In a rotating dredge head, this part links the driven hub to the ring of cutting spikes and to the guard in front. The hub is a steel disc of 160 mm diameter and 20 mm thickness. The spike ring's flat front face, from 90 to 112 mm radius, lies 5 mm ahead of the hub disc's rear face. It is held by twelve M8 screws from behind, on a radius of 100 mm, which reach 8 mm past that face and must be removable. Forward-leaning spikes of 17 mm diameter start just outside the face. Six 20 mm guard struts stand in front, also centred on 100 mm radius, midway between screws. Peak torque is 260 N m, and a 3 kN push can come through the guard. Thirty a year, in abrasive slurry.

The spike ring wears and must come off, while hub and guard can stay together. This ring is therefore welded to the hub and the struts, and carries threads for the spike ring.

It is 10 mm thick. The screws get 8 mm of thread, one diameter, and end 2 mm short of the front. Set against the spike ring's face, it leaves 5 mm of hub rim showing on both sides, enough for a fillet weld on each.

The bore is 160.4 mm, to slip over the hub. The outside is 224 mm, level with the edge of the spike ring's face; there the leaning spikes still clear it by over 5 mm.

Peak torque puts only 260 / (12 × 0.1) = 217 N on each screw. A flat S355 ring, laser-cut and tapped, does all this without turning.

CAD program (CadQuery, mm):

```python
"""Head ring."""

import cadquery as cq

RING_FACE_R = 112
HEAD_T = 10
HEAD_PCR = 100
HEAD_SCREWS = 12
SPOKE_TURN = 52
HUB_R = 80

result = (
    cq.Workplane("XY")
    .circle(RING_FACE_R)
    .circle(HUB_R + 0.2)
    .extrude(HEAD_T)
    .faces(">Z")
    .workplane(origin=(0, 0, HEAD_T))
    .polarArray(HEAD_PCR, SPOKE_TURN + 15, 360, HEAD_SCREWS)
    .hole(8)  # M8
)
```
